A laser deposition head of about 10 kg has to stand off a robot's backplate so that its wire runs 170 mm in front of the plate. The head's foot is 66 × 64 mm and 8 mm thick, with four M6 clearance holes on 48 × 44 mm, and its wire and roughly its centre of mass are 52 mm in front of the foot's back; the plate is 12 mm aluminium with two M8 threads one above the other, 40 mm apart, which are the datum, and the nearest parts are 38 mm below their middle and 40 mm to each side. Braking can double the weight, small accessories should find a place to bolt on, and 1,500 are needed yearly.

The stand-off is 170 − 52 = 118 mm. A solid block with the foot's own outline, 66 × 64 mm, can be sawn from 6061-T6 bar and faced to that length, so the sides need no facing and the faced ends set the wire's position. Bar of that section isn't a stock size, so it is extruded to order: 1,500 blocks take about 180 m, or 2 t, a year, which is enough for a die of its own.

Doubled for braking, the head pulls with 200 N at 170 mm: 34 N m. The two M8 screws run the whole length from the front. Tipping about the block's lower edge, 52 and 12 mm from them, puts about 620 N on the upper one. Their heads are sunk 8.5 mm, so the foot covers them. The holes are drilled from both ends and meet inside.

Four M6 threads in the front face match the foot. A pocket in each side, 40 × 30 mm and 10 mm deep, takes off about 60 g in all. Two M5 threads beside each pocket hold accessories.

The part in CadQuery (millimetres):

```python
"""Head mount. Z runs forward from the plate and Y up; the origin lies on the plate's face, midway between its two M8 threads."""

import math
import cadquery as cq


def tan(angle):
    return math.tan(math.radians(angle))


def corners(x, y):
    return [(x, y), (-x, y), (-x, -y), (x, -y)]


def tapped(on, at, d, core, thread, depth):
    """Cutters for blind threads into a workplane: d wide down to thread, then the core drill down to depth and its point."""
    cutter = (
        cq.Workplane("XZ")
        .polyline([
            (0, -depth - core / 2 / tan(70)),
            (core / 2, -depth),
            (core / 2, -thread),
            (d / 2, -thread),
            (d / 2, 0),
            (0, 0),
        ])
        .close()
        .revolve(360, (0, 0, 0), (0, 1, 0))
        .val()
    )
    return on.pushPoints(at).eachpoint(lambda loc: cutter.moved(loc), True)


MOUNT = (66, 64, 118)
MOUNT_SEAT = 109.5
MOUNT_BOLTS = [(0, 20), (0, -20)]
HEAD_BOLTS = corners(24, 22)

# screw holes
part = (
    cq.Workplane("XY")
    .box(*MOUNT, centered=(True, True, False))
    .faces(">Z")
    .workplane()
    .pushPoints(MOUNT_BOLTS)
    .cboreHole(9, 15, MOUNT[2] - MOUNT_SEAT)
)

# head screws
part = part.cut(tapped(cq.Workplane("XY", origin=(0, 0, MOUNT[2])), HEAD_BOLTS, 6, 5, 14, 17))

# side pocket
pocket = (
    cq.Workplane("YZ", origin=(MOUNT[0] / 2 - 10, 0, 72))
    .rect(40, 30)
    .extrude(10)
    .edges("|X")
    .fillet(6)
)
part = part.cut(pocket).cut(pocket.mirror("YZ"))

# threads for accessories
threads = tapped(cq.Workplane("YZ", origin=(MOUNT[0] / 2, 0, 96)), [(10, 0), (-10, 0)], 5, 4.2, 10, 13)
part = part.cut(threads).cut(threads.rotate((0, 0, 0), (0, 0, 1), 180))

result = part
```
